This plate is the floor of a 64 kg indoor robot; 1,000 a year, sometimes damp. Datum in mm: axle midpoint, front −y.

Must pass through: battery 166×184 at (0,−16); wheels 48×165 at (±196,0); carrier lugs 30×44 at (±147,0), with motor leads inboard of them to x = ±117; speaker Ø48 at (−126,−165); pipe Ø20 at (0,98); Ø14 bushings at (±118,−119), (±89,−183), (45,−240), (−12,−244), (12,244).

Guide spigots Ø10, without play: (±147,±42).

M5: castors, ±32 about (0,−185) and (±116,150), trail 24, 300 N each; brackets (±172,−158/−146), (±73,−222/−210); tray (±103,−94/62); cover (±103,−66/34).

M4: driver (±69,−200/−150); computer (±80,130/200). M4 screws from below pass to uprights (±166/±184,±103) and pillars (±60,99/231).

M3: speaker, ±21 about its centre; sensors (±93.5/±130.5,−212).

The surrounding shell has an inside radius of 262.

Nearly everything here is a hole in one plane, so a flat laser-cut disc does the job. I take S235, 6 mm thick, with a radius of 257, which leaves 5 to the shell.

The axle line is the weak section. The openings leave strips of about 24 and 32 on each side, 113 in all, with a section modulus of 113 × 6² / 6 = 678 mm³. A front castor turned forward gives 300 N × 209 mm, or 92 MPa. The two rear ones, trailing, give more: 600 N × 174 mm, or 154 MPa. S235 yields at 235 MPa, so the plate holds with a factor of 1.5, even without help from the frame above.

The thickness also gives M5 threads 1.2 diameters of grip, so no nuts are needed. The wheel openings are 58 × 176, with at least 5 clear all round. The battery's is 177 × 195.

The four guide holes are reamed in one jig, because they set the sliding carriers' alignment. They are plugged while the plate is powder coated.

The part in build123d (millimetres):

```python
"""Main plate. The origin is on the floor, under the axle's midpoint; z points up."""

import math
from build123d import *

DOWN = (0, 0, -1)
CLEAR = {3: 3.4, 4: 4.5, 5: 5.5, 6: 6.6}  # clearance holes
UPRIGHT_X = 223
UPRIGHT_Y = 120
SKIRT_SCREWS = ((-172, -177), (-73, -241), (73, -241), (172, -177))
BUMPER_LEAD_X = 45
LIGHT_LEAD_X = 12
PLATE_R, PLATE_Z, PLATE_T = 257, 96, 6
PLATE_TOP = PLATE_Z + PLATE_T
SHEET_T = 2
UPRIGHT_HOLES = ((-57, 17), (-39, 17))
SKIRT_BRACKET_HOLES = (19, 31)
DRAIN_AT = (0, 98)
PIPE_D = 20
TRAY_W = 180
TRAY_D = 198
TRAY_Y = -16
FLANGE_SCREW_X = 103
TRAY_SCREW_DY, COVER_SCREW_DY = 78, 50
DRIVER_Y = -175
DRIVER_HOLES = (69, 25)
COMPUTER_Y = 165
COMPUTER_HOLES = (80, 35)
SHELF_PILLARS = (60, 66)
CLIFF_AT = (112, -212)
CLIFF_PITCH = 37
SPEAKER_AT = (-126, -165)
GROMMET_HOLE = 14
GROMMETS = {"left motor": (-118, -119), "right motor": (118, -119), "bumper": (BUMPER_LEAD_X, -240),
            "front light": (-LIGHT_LEAD_X, -244), "rear light": (LIGHT_LEAD_X, 244), "left cliff": (-89, -183), "right cliff": (89, -183)}
WHEEL_D = 165
HUB_W = 48
WHEEL_X = 196
GUIDE_X = 147
GUIDE_Y = 42
GUIDE_SPIGOT_D = 10
LUG_W = 44
CASTOR_SCREW = 32
CASTORS = ((0, -185), (-116, 150), (116, 150))
SPEAKER_FRAME_CUT = 48  # cut-out
SPEAKER_FRAME_PITCH = 42  # between the screw holes, both ways


def tan(degrees):
    return math.tan(math.radians(degrees))


def corners(x, y, at=(0, 0)):
    return [(at[0] + s * x, at[1] + t * y) for t in (-1, 1) for s in (-1, 1)]


def peg(at, way, d, length, draft=0):
    """A pin of diameter d at its root, which narrows by the draft."""
    plane = Plane(at, z_dir=way)
    return Solid.make_cone(d / 2, d / 2 - length * tan(draft), length, plane) if draft else Solid.make_cylinder(d / 2, length, plane)


def drilled(holes):
    """Holes given as (mouth, way in, diameter, depth)."""
    return [peg(*hole) for hole in holes]


def through(points, d, top, t):
    return [((x, y, top), DOWN, d, t) for x, y in points]


GUIDES = corners(GUIDE_X, GUIDE_Y)
UPRIGHT_SCREWS = [p for dx, dy in UPRIGHT_HOLES for p in corners(UPRIGHT_X + dx, UPRIGHT_Y - dy)]
SKIRT_BRACKET_SCREWS = [(x, y + dy) for x, y in SKIRT_SCREWS for dy in SKIRT_BRACKET_HOLES]
CASTOR_SCREWS = [p for at in CASTORS for p in corners(CASTOR_SCREW, CASTOR_SCREW, at)]
TRAY_SCREWS, COVER_SCREWS = (corners(FLANGE_SCREW_X, dy, (0, TRAY_Y)) for dy in (TRAY_SCREW_DY, COVER_SCREW_DY))
DRIVER_SCREWS, COMPUTER_SCREWS = corners(*DRIVER_HOLES, (0, DRIVER_Y)), corners(*COMPUTER_HOLES, (0, COMPUTER_Y))
PILLARS = corners(*SHELF_PILLARS, (0, COMPUTER_Y))
SPEAKER_SCREWS = corners(SPEAKER_FRAME_PITCH / 2, SPEAKER_FRAME_PITCH / 2, SPEAKER_AT)
CLIFF_SCREWS = [(s * CLIFF_AT[0] + t * CLIFF_PITCH / 2, CLIFF_AT[1]) for s in (-1, 1) for t in (-1, 1)]
PLATE_THREADS = (through(CASTOR_SCREWS + SKIRT_BRACKET_SCREWS + TRAY_SCREWS + COVER_SCREWS, 5, PLATE_TOP, PLATE_T)
                 + through(DRIVER_SCREWS + COMPUTER_SCREWS, 4, PLATE_TOP, PLATE_T) + through(SPEAKER_SCREWS + CLIFF_SCREWS, 3, PLATE_TOP, PLATE_T))
PLATE_REAMED = through(GUIDES, GUIDE_SPIGOT_D, PLATE_TOP, PLATE_T)


def round_holes(*groups):
    with BuildSketch() as holes:
        for points, d in groups:
            with Locations(*points):
                Circle(d / 2)
    return holes.sketch


with BuildPart() as plate:
    with BuildSketch(Plane.XY.offset(PLATE_Z)) as outline:
        Circle(PLATE_R)
        with Locations((0, TRAY_Y)):
            RectangleRounded(TRAY_W - 2 * SHEET_T + 1, TRAY_D - 2 * SHEET_T + 1, 4, mode=Mode.SUBTRACT)
        for s in (-1, 1):
            with Locations((s * WHEEL_X, 0)):
                RectangleRounded(HUB_W + 10, WHEEL_D + 11, 8, mode=Mode.SUBTRACT)
            with Locations((s * (GUIDE_X - 3), 0)):  # for the carrier's lug and the motor's lead
                RectangleRounded(62, LUG_W + 6, 6, mode=Mode.SUBTRACT)
        add(round_holes((UPRIGHT_SCREWS + PILLARS, CLEAR[4]), ([DRAIN_AT], PIPE_D + 1), (GROMMETS.values(), GROMMET_HOLE), ([SPEAKER_AT], SPEAKER_FRAME_CUT)), mode=Mode.SUBTRACT)
    extrude(amount=PLATE_T)
    add(drilled(PLATE_THREADS + PLATE_REAMED), mode=Mode.SUBTRACT)

result = plate.part
```
